Five-inch propeller for a racing quadcopter, turning anticlockwise seen from above.

- Lift: 8 N at 23,000 rpm, from 0.083 N m of shaft torque. Nominal pitch is four inches.
- It slips over a 5 mm stud and is clamped between a flat 11 mm seat and a nut with an 11.6 mm flange. The hub must be 6.5 mm high, so that the nut gets its thread.
- The next propeller's axis is 132 mm away and its disc is the same size.
- It hits gates and grass often, and is sold as a spare, so it must be cheap.
- Air from -5 to 40 °C.
- Our moulding shop can't fill edges thinner than 0.5 mm.

Yearly need: 4,000, plus spares.

Cheap twisted blades in thousands mean injection moulding. PA6-GF30 is tough enough for knocks and stiff enough for thin blades.

Three blades reach a radius of 63.4 mm, which leaves 5 mm between neighbouring discs. Blade angle falls from 21 degrees at 24 mm radius to 14 at the tip; at 42 mm, 20 degrees gives 2π × 42 × tan 20° = 96 mm of pitch, near four inches.

Spin pulls at the root while lift bends it. A blade of about 1.1 g, centred 32 mm out, pulls 0.0011 × 0.032 × 2,409² = 204 N on about 24 mm², 9 MPa before bending. The blades thin outward, and their faces swell where they join the hub to soften the corner.

The nose is round. The trailing edge is 0.55 mm high along the axis. The blade's underside slopes about 22 degrees there, so across the blade the edge is 0.55 × cos 22° = 0.51 mm, which the shop can fill. A height of 0.5 mm would give only 0.5 × cos 22° = 0.46 mm, 0.04 mm too thin. The hub is solid, 13 mm across, with slight draft both ways from mid-height and a 5.1 mm bore. Lift itself needs a thrust test.

The part in CadQuery (millimetres):

```python
"""Propeller CCW."""

from math import hypot, radians, tan
import cadquery as cq

HUB_D, HUB_H, HUB_BORE, BLADES, TIP_R = 13, 6.5, 5.1, 3, 2
BLADE_EDGE = 0.55  # height of the trailing edge along the axis; across the sloping blade it is 0.51, and the mould fills 0.5
ROOT_BLEND, BLEND_REACH = 0.6, 3.5  # how much each face swells toward the hub, and from how far out
ROOT = [(3.5, -4.6, 4.6, 3.1, 19, 2.3), (5.5, -5.7, 5.8, 3.1, 19, 2.3), (7.7, -6.5, 6.6, 3.1, 19, 2.3), (10, -6.8, 6.9, 3.1, 19, 2)]
BLADE = [ROOT[-1], (24, -6.9, 7.4, 3.2, 21, 1.4), (42, -6.6, 6.4, 3.4, 20, 1.1), (54, -6.4, 3.7, 3.8, 17, 1), (63.4, -6.1, 0, 4.1, 14, 0.9)]
CAMBER = 0.035


def blade_point(row, u, side):
    """The point of a blade's upper (side 1) or lower (-1) face that lies u squared of the chord behind its round nose."""
    radius, trailing, leading, height, angle, thickness = row
    width, back = leading - trailing, u * u
    y = leading - back * width
    mean = height + (0.5 - back) * width * tan(radians(angle)) + 4 * CAMBER * width * back * (1 - back)
    swell = ROOT_BLEND * min(1.3, max(0, 1 - (hypot(radius, y) - HUB_D / 2) / BLEND_REACH) ** 2)
    return cq.Vector(radius, y, mean + side * u * (1.3 * thickness * (1 - back) + BLADE_EDGE / 2 + swell * (2 - u)))


def blade_section(row):
    steps = [k / 8 for k in range(9)]
    upper, lower = ([blade_point(row, u, side) for u in steps] for side in (1, -1))
    return cq.Wire.assembleEdges([
        cq.Edge.makeSpline(upper, parameters=steps),
        cq.Edge.makeLine(upper[-1], lower[-1]),
        cq.Edge.makeSpline(lower, parameters=steps),
    ])


def blade_through(rows):
    return cq.Workplane(obj=cq.Solid.makeLoft([blade_section(row) for row in rows]))


tip, trailing, leading = BLADE[-1][:3]
outline = (  # rounds the tip's corners
    cq.Workplane("XY", origin=(0, 0, -HUB_H))
    .polyline([(0, -20), (tip - 0.1, trailing), (tip - 0.1, leading), (0, 45)])
    .close()
    .extrude(3 * HUB_H)
    .edges(cq.selectors.NearestToPointSelector((tip - 0.1, trailing, HUB_H / 2)))
    .fillet(TIP_R)
    .edges(cq.selectors.NearestToPointSelector((tip - 0.1, leading, HUB_H / 2)))
    .fillet(1.5 * TIP_R)
)
blade = blade_through(ROOT).union(blade_through(BLADE)).intersect(outline)

propeller = (
    cq.Workplane("XZ")
    .polyline([(0, 0), (HUB_D / 2 - 0.08, 0), (HUB_D / 2, HUB_H / 2), (HUB_D / 2 - 0.08, HUB_H), (0, HUB_H)])
    .close()
    .revolve(360, (0, 0, 0), (0, 1, 0))
    .edges("%CIRCLE and (<Z or >Z)")
    .fillet(0.3)
)
for k in range(BLADES):
    propeller = propeller.union(blade.rotate((0, 0, 0), (0, 0, 1), k * 360 / BLADES))
propeller = propeller.cut(cq.Workplane("XY").circle(HUB_BORE / 2).extrude(HUB_H))

result = propeller
```
